- Closes the right flank of a delivery drone's fuselage against rain. 500 a year.
- Datum: x forward from the rotors' midpoint, z up from arm level, y from the centreline. Outer face at y 105.
- Frame: faces at y 103, M3 threads at (x, z) = (−45, −15), (103, −15), (180, −15), (214, 70).
- Cover the frame bay, z ±21.5, from x −137 to 194. Ahead of that an arm passes below z 21.5; behind x −24, batteries need everything above z 31.
- Top cover's edge: z 107 to x 198, then down to (232, 88). The nose's edge continues to (264, 52) and down.
- Camera at (40, 80): 16 mm lens, flange front at y 93, two tapping screws 32 apart along x.
- Switch with M12 neck at (19, 50), under a 48 × 24 flap centred on (30, 50); its 2.5 mm tether anchors at (36, 50).
- Cooling air for a 25 W computer near (127, 66).

The panel has to carry a camera, a switch and vents on one weatherproof skin, so I mould it in ASA, which stands sunlight, with a 2 mm wall.

Along the cover and the upper part of the nose's edge a 1.2 mm tongue stands 5 mm up behind them, so rain runs down outside it. The switch sits on the floor of a closed recess 5 mm deep: water that gets past the flap finds no way on but the tether's close hole. Two bosses reach inward to the camera's flange.

Three louvres let in the air. Each narrows from 11 to 3.5 mm high, and its sill climbs about 6 mm on the way in, so drops that land on it must go uphill. Driven rain needn't: the throat lies straight behind the mouth, open over its full 3.5 mm. The throat ends in a 0.9 mm land, because a knife edge would not fill. Against driven rain a felt filter, 76 × 58 × 1 mm, must be bonded behind all three; it catches drops but doesn't seal.

Two ribs, 6 mm deep, stiffen the tall front part. Small ears run 3 mm further down below the three lower screws.

The part in build123d (millimetres):

```python
"""Right panel. Here y points to the left, so the outer face lies at y = -105 and the inside faces +y."""

from math import radians, sin, tan
from build123d import *

WALL = 2
DRAFT = 1
M3_CLEAR = 3.4
TAPPING_PILOT = 2.3
BOSS_D = 6
BAY = 40  # between the two plates
PLATE_T = 1.52
DECK = BAY / 2 + PLATE_T
HULL_Y = 105
POST_LOW = -15
SIDE_SCREWS_X = (-45, 103, 180)
RIB_T = 6.35  # thickness of the frame's hoop, which takes the upper screw
BRACKET_X, STAY_L = 272, 55  # a bracket in the nose, and how far behind it the hoop stands
HOOP_X = BRACKET_X - STAY_L - RIB_T / 2
HOOP_SIDE_Z = 70
SEAM_X, COVER_EDGE, SEAM = 232, 107, 0.4
KNEE = [(198, COVER_EDGE, 40), (SEAM_X, 88), (264, 52, 20)]  # edge of top cover and nose, which this panel follows
BELT_X, BELT_LOW, BELT_TOP, BELT_EAR = (-137, 194), -24, 29, -27
VENT_X, VENT_L, VENTS_Z = 127, 66, (45, 66, 87)
VENT_LAND = 0.9  # a blunt lip that fills
LAP_Y, LAP_T, LAP_H = 101.2, 1.2, 5  # tongue of the side panels, behind cover and nose
PANEL_SEAMS_X = (0, 200)
SIDE_CAMERA, PORT, PORT_SIZE = (40, 80), (30, 50), (48, 24)
PORT_BEVEL = 9
PORT_DEPTH = 5
BUTTON_X = 19
BUTTON_D = 12
TETHER_X = 36
DOCK_X = -24
CAMERA_PITCH = 32
CAMERA_FACE = 6


def slope(length, angle=DRAFT):
    return length * tan(radians(angle))


def grid(pitch, about=(0, 0)):
    return [(about[0] + a * pitch[0] / 2, about[1] + b * pitch[1] / 2) for a, b in ((-1, -1), (1, -1), (1, 1), (-1, 1))]


def counterclockwise(points):
    area = sum(p[0] * q[1] - q[0] * p[1] for p, q in zip(points, points[1:] + points[:1]))
    return points if area > 0 else points[::-1]


def corners(points):
    """Each corner of an outline, with the ways to its neighbours and its radius."""
    points = counterclockwise(list(points))
    spots = [Vector(p[0], p[1]) for p in points]
    for k, p in enumerate(spots):
        yield p, (spots[k - 1] - p).normalized(), (spots[(k + 1) % len(spots)] - p).normalized(), (*points[k], 0)[2]


def inset(points, by, radii=None):
    """The outline moved inward; its corner radii follow, or shrink by radii."""
    moved = []
    for p, back, ahead, r in corners(points):
        a, b = Vector(back.Y, -back.X), Vector(-ahead.Y, ahead.X)
        q = p + (a + b) * (by / (1 + a.dot(b)))
        less = (by if radii is None else radii) * (1 if ahead.cross(back).Z > 0 else -1)
        moved.append((q.X, q.Y, max(r - less, 0.4) if r else 0))
    return moved


def outline(points, plane=Plane.XY):
    """A face from corners (x, y) or (x, y, radius)."""
    bends, edges = [], []
    for p, back, ahead, r in corners(points):
        half = radians(back.get_angle(ahead)) / 2
        bends.append((p + back * (r / tan(half)), p + (back + ahead).normalized() * (r / sin(half) - r), p + ahead * (r / tan(half))) if r else (p,))
    for bend, following in zip(bends, bends[1:] + bends[:1]):
        if len(bend) > 1:
            edges.append(Edge.make_three_point_arc(*bend))
        if (following[0] - bend[-1]).length > 1e-5:
            edges.append(Edge.make_line(bend[-1], following[0]))
    return plane * Face(Wire(edges))


def oblong(w, h, r, about=(0, 0)):
    return [(x, y, r) for x, y in grid((w, h), about)]


def prism(points, plane, height, draft=0):
    """The outline raised from its plane, narrowing by the draft angle."""
    if not draft:
        return Solid.extrude(outline(points, plane), plane.z_dir * height)
    ends = outline(inset(points, 0), plane), outline(inset(points, slope(abs(height), draft)), plane.offset(height))
    return Solid.make_loft([face.outer_wire() for face in ends], ruled=True)


def peg(start, way, d, length, draft=0):
    """A round boss or bore, narrowing by the draft angle."""
    plane = Plane(origin=start, z_dir=way)
    return Solid.make_cone(d / 2, d / 2 - slope(length, draft), length, plane) if draft else Solid.make_cylinder(d / 2, length, plane)


def skin(sections, ruled=True):
    return Solid.make_loft([outline(points, plane).outer_wire() for points, plane in sections], ruled=ruled)


def level(z):
    return Plane.XY.offset(z)


def across(x):
    return Plane.YZ.offset(x)


def flank(y):
    """The x-z plane at y; it faces -y."""
    return Plane.XZ.offset(-y)


Y = Vector(0, 1, 0)
SIDES = (1, -1)
PANEL_SIDE = [(BELT_X[0], BELT_LOW, 3), (BELT_X[1], BELT_LOW, 3), (BELT_X[1], DECK + SEAM, 2), (KNEE[2][0] + SEAM, DECK + SEAM, 0.5),
              *[(x - SEAM, z - SEAM, *r) for x, z, *r in KNEE[::-1]], (DOCK_X, COVER_EDGE - SEAM, 2), (DOCK_X, BELT_TOP + 1.5, 3), (BELT_X[0], BELT_TOP + 1.5, 3)]
PANEL_SCREWS = [(x, POST_LOW) for x in SIDE_SCREWS_X] + [(HOOP_X, HOOP_SIDE_Z)]
SIDE_CAMERA_Y = HULL_Y - CAMERA_FACE - 8


def bevelled(w, h, r, about=(0, 0)):
    """An oblong with its upper front corner cut off."""
    a, b, (x, z, _), d = oblong(w, h, r, about)
    return [a, b, (x, z - PORT_BEVEL, r), (x - PORT_BEVEL, z, r), d]


def port_pocket(grow):
    """The closed recess behind the flap, so far outside its hollow."""
    return prism(inset(bevelled(*PORT_SIZE, 7, PORT), 3 - grow), flank(-HULL_Y), -PORT_DEPTH - grow, DRAFT)


def panel_lap():
    """A tongue that stands up behind the edges of cover and nose, so that rain runs off outside."""
    edge = [(DOCK_X - 20, 0), (KNEE[2][0] - SEAM, 0), *PANEL_SIDE[4:7], (DOCK_X - 20, COVER_EDGE - SEAM)]
    back, root = flank(LAP_T - LAP_Y), HULL_Y - WALL - LAP_Y + LAP_T
    lap = prism(inset(edge, -LAP_H), back, LAP_T).fuse(prism(edge, back, root)).cut(prism(inset(edge, LAP_T), back, root))
    return lap & prism([(DOCK_X + 8, 66), (252, 66), (252, 130), (DOCK_X + 8, 130)], back, root)


inner, outer = WALL - HULL_Y, flank(-HULL_Y)
recess = bevelled(50, 27, 7, (SIDE_CAMERA[0] - 9, SIDE_CAMERA[1] + 1))
ears = [(SIDE_CAMERA[0] + s * CAMERA_PITCH / 2, -SIDE_CAMERA_Y - 2, SIDE_CAMERA[1]) for s in SIDES]
with BuildPart() as panel:
    add(prism(PANEL_SIDE, flank(inner), WALL))
    add(panel_lap())
    for x in (75, 180):  # ribs
        add(prism(oblong(1.3, 70, 0.5, (x, 64)), flank(inner), -6, DRAFT))
    for x in SIDE_SCREWS_X:  # ears under the screws
        add(prism([(x - 9, BELT_LOW), (x - 6, BELT_EAR, 2), (x + 6, BELT_EAR, 2), (x + 9, BELT_LOW)], flank(inner), WALL))
    add(prism(inset(recess, -1.5), flank(inner), -0.8, 30))
    add(prism(recess, outer, -1, 45), mode=Mode.SUBTRACT)
    add([peg(ear, -Y, BOSS_D, 10.3, -DRAFT) for ear in ears])
    add([peg(ear, -Y, TAPPING_PILOT, 9) for ear in ears], mode=Mode.SUBTRACT)
    crease = [(-HULL_Y - 0.1, BELT_TOP - 2.2), (-HULL_Y + 0.6, BELT_TOP - 1), (-HULL_Y - 0.1, BELT_TOP + 0.2)]
    extrude(outline(crease, across(0)), 280, both=True, mode=Mode.SUBTRACT)
    for x in PANEL_SEAMS_X:
        add(prism([(x - 0.8, -HULL_Y - 0.1), (x, -HULL_Y + 0.5), (x + 0.8, -HULL_Y - 0.1)], level(BELT_TOP - 1), COVER_EDGE - BELT_TOP + 1), mode=Mode.SUBTRACT)
    for z in VENTS_Z:  # louvres
        mouth, throat = oblong(VENT_L + 4, 11, 4, (VENT_X, z - 1)), oblong(VENT_L - 4, 3.5, 1.5, (VENT_X, z + 1.5))
        add(skin([(mouth, outer), (throat, flank(inner - VENT_LAND)), (throat, flank(inner))]), mode=Mode.SUBTRACT)
    add(port_pocket(WALL))
    add(port_pocket(0), mode=Mode.SUBTRACT)
    add(prism(oblong(14, 14, 5, (PORT[0] + PORT_SIZE[0] / 2 + 7, PORT[1] - 2)), outer, -0.7, 60), mode=Mode.SUBTRACT)  # under the flap's tab
    with BuildSketch(outer):
        with Locations(SIDE_CAMERA):
            Circle(8.2)
        with Locations(*PANEL_SCREWS):
            Circle(M3_CLEAR / 2)
        with Locations((BUTTON_X, PORT[1])):
            Circle(BUTTON_D / 2 + 0.1)
        with Locations((TETHER_X, PORT[1])):
            Circle(1.35)
    extrude(amount=-PORT_DEPTH - WALL, mode=Mode.SUBTRACT)

result = panel.part
```
